Cover for a moving cable loop on the side of a robot's forearm. Datum: wrist pivot axis, heights from the casting's flat.
- Flat: 47 mm round the pivot, ending at a step 201 mm behind it.
- M3 threads: 193 mm behind at ±39.5 mm, 77 mm behind at ±40 mm, 40 mm ahead at 0.
- Seal: sponge, to be squeezed to 1 mm.
- A drum on the pivot, 48 mm across with 62 mm flanges, turns ±120° and reaches 16.5 mm high.
- A cable 6 mm thick winds on the drum at a height of 10.8 mm. Its loop rolls back to 177 mm behind the pivot, 33 mm above and below. It must not spring off the drum.
- Splashes, oil and knocks; motor wiring inside calls for a flame-retardant material.
- 400 a year, coloured without paint.

A domed shell with a sealing rim, screw wells and an inner rib is one moulding in PC-ABS V0. Walls are 2.5 mm, with 2° of draft outside.

Round the pivot the cover is 19 mm high. With the 1 mm seal its roof lies 17.5 mm above the casting, 1 mm over the drum. Behind, over the rolling loop, a hump rises to 25 mm. A 2 mm radius joins the two.

From the roof hangs a rib, 1.5 mm thick and 11.5 mm deep, bent round the drum at 35 mm radius. The wound cable reaches 30 mm, so the rib stands just outside it. It also reaches below the cable, which cannot slip under it.

The two rear screws hold a 3 mm flange, the other three sit in wells. The two wells 77 mm behind the pivot lie near the outside: a wall beside them would be only 0.8 mm at the foot and run out to nothing 12 mm up, so it would mould badly and a knock would break it. Both wells are therefore open to the side, 6 mm wide, above a sill that stands 0.5 mm over their 3 mm floors; the 2.3 mm of wall left toward the room keeps it closed. Feet 1 mm high under all five stand on the casting and set the seal.

CAD program (FreeCAD, mm):

```python
"""Fork cable cover. The pivot is at x = 425, y = 0, and x runs forward; z = 0 is the rim's underside, 1 mm above the casting's flat."""

import math
import FreeCAD as App
import Part
from FreeCAD import Vector

FAR = 600


def oblong(x0, x1, y0, y1, r):
    """The corners (x, y, radius) of a rounded rectangle."""
    return [(x0 + r, y0 + r, r), (x1 - r, y0 + r, r), (x1 - r, y1 - r, r), (x0 + r, y1 - r, r)]


FOREARM = 425
DRAFT = 1.2
COVER_WALL = 2.5
WELL_FLOOR = 3
GASKET = 1
COVER_ROOT = 1.5  # radius where a cover's walls meet in an inside corner
CLEAR = {3: 3.4, 4: 4.5, 5: 5.5, 6: 6.6, 8: 9, 10: 11}
HEAD = {3: 5.5, 4: 7, 5: 8.5, 6: 10, 8: 13, 10: 16}
FORK_COVER = [(233, -38, 8), (FOREARM, 0, 46.5), (233, 38, 8)]
FORK_COVER_FLANGE, FORK_COVER_RISE, CABLE_COVER_HEIGHT, BELT_COVER_HEIGHT, HUMP_END, HUMP_HEIGHT, HUMP_ROOT = 3, 238, 19, 36, 338, 25, 2
CABLE_COVER_HOLES = [Vector(x, y, 0) for x, y in [(232, -39.5), (232, 39.5), (348, -40), (348, 40), (FOREARM + 40, 0)]]
LOOP_RIB, LOOP_RIB_SIZE = [(300, 0, 35), (FOREARM, 0, 35)], (1.5, 11.5)
WELL_GAP, WELL_SILL = 6, 0.5  # width of the side openings of two wells, and how far they start above the floor


def outline(corners, inset=0.0, z=0.0):
    """A wire at height z, made of arcs round the corners (x, y, radius; negative where hollow) and the tangents between them."""
    corners = [(x, y, r - inset) for x, y, r in corners]
    normals = [math.atan2(b[1] - a[1], b[0] - a[0]) - math.acos((a[2] - b[2]) / math.dist(a[:2], b[:2])) for a, b in zip(corners, corners[1:] + corners[:1])]
    rim = lambda c, angle: Vector(c[0] + c[2] * math.cos(angle), c[1] + c[2] * math.sin(angle), z)
    edges = []
    for k, corner in enumerate(corners):
        start, end = normals[k - 1], normals[k]
        sweep = (end - start) % math.tau - (math.tau if corner[2] < 0 else 0)
        edges.append(Part.Arc(rim(corner, start), rim(corner, start + sweep / 2), rim(corner, end)).toShape())
        edges.append(Part.LineSegment(rim(corner, end), rim(corners[(k + 1) % len(corners)], end)).toShape())
    return Part.Wire(edges)


def mound(corners, height, edge=0.0, inset=0.0, draft=DRAFT):
    """The outline raised from z = 0 with draft, its top edge rounded."""
    lean = height * math.tan(math.radians(draft))
    part = Part.makeLoft([outline(corners, inset), outline(corners, inset + lean, height)], True, True)
    if edge:
        part = part.makeFillet(edge, [e for e in part.Edges if e.CenterOfMass.z > height - 0.001])
    return part


def new_edges(a, b, whole):
    """The edges of the whole that lie on no edge of the two bodies."""
    old = Part.makeCompound(a.Edges + b.Edges)
    middle = lambda e: Part.Vertex(e.valueAt((e.FirstParameter + e.LastParameter) / 2))
    return [e for e in whole.Edges if middle(e).distToShape(old)[0] > 0.001]


def blended(a, b, r):
    """Two bodies in one, with a fillet where they meet."""
    whole = a.fuse(b).removeSplitter()
    return whole.makeFillet(r, new_edges(a, b, whole))


def screw_wells(points, d):
    """The wells in a cover that take the heads of its screws, and the holes under them."""
    r, lean = HEAD[d] / 2 + 0.5, math.tan(math.radians(0.6))
    wells = []
    for p in points:
        hole = Part.makeCylinder(CLEAR[d] / 2, WELL_FLOOR + 1, p - Vector(0, 0, 1))
        well = Part.makeCone(r, r + 80 * lean, 80 - WELL_FLOOR, p + Vector(0, 0, WELL_FLOOR))
        wells.append(hole.fuse(well))
    return wells


def screw_bosses(points, d):
    """The bosses round the wells, to be taken out of a cover's room."""
    r = (HEAD[d] + 5.5) / 2
    return [Part.makeCone(r, r + 80 * math.tan(math.radians(0.6)), 80, p) for p in points]


def pan_room(corners, height, edge, spots, d):
    room = mound(corners, height - COVER_WALL, edge - COVER_WALL, COVER_WALL, draft=2)
    return room.cut(screw_bosses(spots, d))


def screw_feet(points, d):
    """The rings under a cover's screws, which pass its gasket and seat on the casting."""
    feet = []
    for p in points:
        base = p - Vector(0, 0, GASKET)
        feet.append(Part.makeCylinder(HEAD[d] / 2, GASKET, base).cut(Part.makeCylinder(CLEAR[d] / 2, GASKET, base)))
    return feet


def moulding(skin, room, feet):
    return skin.cut(room).fuse(feet).removeSplitter()


CABLE_CROWNS = [(oblong(FORK_COVER_RISE, HUMP_END, -45.6, 45.6, 10), HUMP_HEIGHT, 7), ([(300, -31, 12), (FOREARM, 0, 46.1), (300, 31, 12)], CABLE_COVER_HEIGHT, 10)]


def fork_cover_skin(crowns, spots):
    hump, crown = [mound(*crown, draft=2) for crown in crowns]
    body = blended(hump, crown, HUMP_ROOT)
    skin = blended(body, mound(FORK_COVER, FORK_COVER_FLANGE, inset=-2 * COVER_ROOT), COVER_ROOT)
    skin = skin.common(mound(FORK_COVER, BELT_COVER_HEIGHT + 1, draft=2))
    return skin.cut(screw_wells(spots, 3))


def fork_cover_room(crowns, spots):
    hump, crown = [pan_room(*crown, spots, 3) for crown in crowns]
    return hump.fuse(crown).removeSplitter()


def fork_cover(crowns, spots):
    return fork_cover_skin(crowns, spots), fork_cover_room(crowns, spots[2:]), screw_feet(spots, 3)


def loop_rib():
    thick, height = LOOP_RIB_SIZE
    rib = mound(LOOP_RIB, height, inset=-thick, draft=0.6).cut(mound(LOOP_RIB, height, draft=-0.6))
    # hangs from the roof
    rib = rib.rotated(Vector(0, 0, 0), Vector(1, 0, 0), 180).translated(Vector(0, 0, CABLE_COVER_HEIGHT - COVER_WALL))
    return rib.cut(Part.makeBox(CABLE_COVER_HOLES[2].x, 2 * FAR, 2 * FAR, Vector(0, -FAR, -FAR)))


def well_gaps():
    """Opens the two wells in front of the hump to the side, where a wall would be too thin."""
    gaps = []
    for p in CABLE_COVER_HOLES[2:4]:
        gap = mound([(p.x, p.y, WELL_GAP / 2), (p.x, 1.5 * p.y, WELL_GAP / 2)], CABLE_COVER_HEIGHT, draft=-0.6)
        gaps.append(gap.translated(Vector(0, 0, WELL_FLOOR + WELL_SILL)))
    return gaps


def cable_cover():
    skin, room, feet = fork_cover(CABLE_CROWNS, CABLE_COVER_HOLES)
    return skin.cut(well_gaps()), room.cut(loop_rib()), feet


result = moulding(*cable_cover())
Part.show(result)
```
